A free front wheel swivels under the deck of a small outdoor robot. This part holds its two bearings. Heights in mm from the deck's underside.

- Deck 4.76 thick, with a 56.4 hole and four 9 mm holes on a 76 circle. Screws come from below, and one fitter must tighten them without a spanner above.
- Bearings 6204 (20 x 47 x 14) at heights 4 to 18 and 46 to 60. A loose sleeve, 40 across, lies between their inner rings and must be kept central while the stem is pushed in.
- The stem's 44 mm flange reaches up to height 3, and a 56 mm cap turns just above height 61.
- The wheel's axle is 142 below the underside and takes 390 N from any side.
- Rain and spray from below. 100 a year.

390 N acts 153 mm below the lower bearing's middle, and the bearings are 42 mm apart. The upper one sees 1.4 kN and the lower 1.8 kN, well inside what a 6204 stands. So the housing's job is alignment, and I turn it from 6061-T6 bar, with both seats bored to 46.98 mm for a light press.

Between the seats the bore narrows to 41 mm. That leaves a 3 mm shoulder for each outer ring and keeps the 40 mm sleeve within half a millimetre of centre. The lower seat runs on below its bearing, so the stem's flange turns inside it and shields the bearing from spray.

A 56 mm pilot drops into the deck and a 94 mm flange lies on top. The flange is 12 mm thick because the M8 threads are in it: a 16 mm screw through the deck still grips 11 mm. The aluminium stays bare.

CAD program (build123d, mm):

```python
"""Swivel housing."""

from build123d import *

PLATE = 4.76
SEAT_FIT = 0.02  # each seat's bore is so much under its bearing's outside diameter
BEARINGS = {"6204": (20, 47, 14), "6004": (20, 42, 12), "6001": (12, 28, 8), "6000": (10, 26, 8)}
HOUSING_D, HOUSING_H, HOUSING_FLANGE, HOUSING_FLANGE_T, HOUSING_PCD, HOUSING_PILOT, HOUSING_BORE = 57, 60, 94, 12, 76, 56, 41
LOWER_SEAT = 18


def outline(*corners):
    """A polygon; a corner's third number is its radius."""
    points = [c[:2] for c in corners]
    if sum(a[0] * b[1] - a[1] * b[0] for a, b in zip(points, points[1:] + points[:1])) < 0:
        points.reverse()
    with BuildSketch() as shape:
        Polygon(*points, align=None)
        for corner in corners:
            if len(corner) == 3:
                fillet(shape.vertices().sort_by_distance((*corner[:2], 0))[0], corner[2])
    return shape.sketch


def spun(*corners):
    """A body of revolution about Z from corners (radius, z)."""
    return revolve(Plane.XZ * outline(*corners), Axis.Z, mode=Mode.PRIVATE)


_, outside, width = BEARINGS["6204"]
r, upper, flange = (outside - SEAT_FIT) / 2, HOUSING_H - width, PLATE + HOUSING_FLANGE_T
with BuildPart() as housing:
    add(spun((r + 0.5, 0), (HOUSING_PILOT / 2 - 0.5, 0), (HOUSING_PILOT / 2, 0.5), (HOUSING_PILOT / 2, PLATE), (HOUSING_FLANGE / 2, PLATE), (HOUSING_FLANGE / 2, flange),
             (HOUSING_D / 2, flange), (HOUSING_D / 2, HOUSING_H), (r + 0.5, HOUSING_H), (r, HOUSING_H - 0.5), (r, upper), (HOUSING_BORE / 2, upper),
             (HOUSING_BORE / 2, LOWER_SEAT), (r, LOWER_SEAT), (r, 0.5)))
    with PolarLocations(HOUSING_PCD / 2, 4, 45):
        Hole(4)

result = housing.part
```
